At the top left of a gantry's cage, a member runs from front to back and holds one end of the cross beam that steadies the lift's columns.

- Datum: the front face of the front upright. This upright is 45 mm square and ends under the rail.
- The rear upright's front face lies at 500 mm, and the rail butts against it. Both tops are level, 45 mm above the front upright's end.
- The cross beam, 90 mm wide and 45 mm high, meets the rail's right face from 102 to 192 mm.
- When the slide stops, the beam pushes sideways with about 440 N.
- The front end is in view and must not be left sharp or open.
- 20 a year, in a dry hall.

The uprights and the beam's height both ask for 45 mm, so a plain length of 45 mm square S235 tube does the job, with a 4 mm wall and sawn to 500 mm. It lies on the front upright and butts against the rear one, and all its joints are straight cuts.

The beam's push acts 124.5 mm from the front upright's middle: 440 × 124.5 × 353 / 477.5 = 40.5 N m, or 5 MPa. A thinner wall would carry that, but 4 mm lets the same tube and weld settings serve the whole cage.

There are no holes. The front end stays open while the rail is welded, which lets the gas out, and takes a standard square plug after painting.

The part in FreeCAD (millimetres):

```python
"""Left top rail."""

import FreeCAD as App
import Part
from FreeCAD import Vector

TUBE, TUBE_WALL, TUBE_R = 45, 4, 6
CAGE_BACK = 545
LEFT_POST_Y = 0
BACK_IN = CAGE_BACK - TUBE
LENGTH = BACK_IN - LEFT_POST_Y


def rounded_bar(length, size, radius):
    """Square bar from the origin along +y, with rounded long edges."""
    bar = Part.makeBox(size, length, size, Vector(-size / 2, 0, -size / 2))
    long_edges = [e for e in bar.Edges if abs(e.CenterOfMass.y - length / 2) < 1e-3]
    return bar.makeFillet(radius, long_edges)


def tube(length, size=TUBE, wall=TUBE_WALL, radius=TUBE_R):
    """Hollow section from the origin along +y."""
    outer = rounded_bar(length, size, radius)
    inner = rounded_bar(length, size - 2 * wall, radius - wall)
    return outer.cut(inner)


result = tube(LENGTH)
Part.show(result)
```
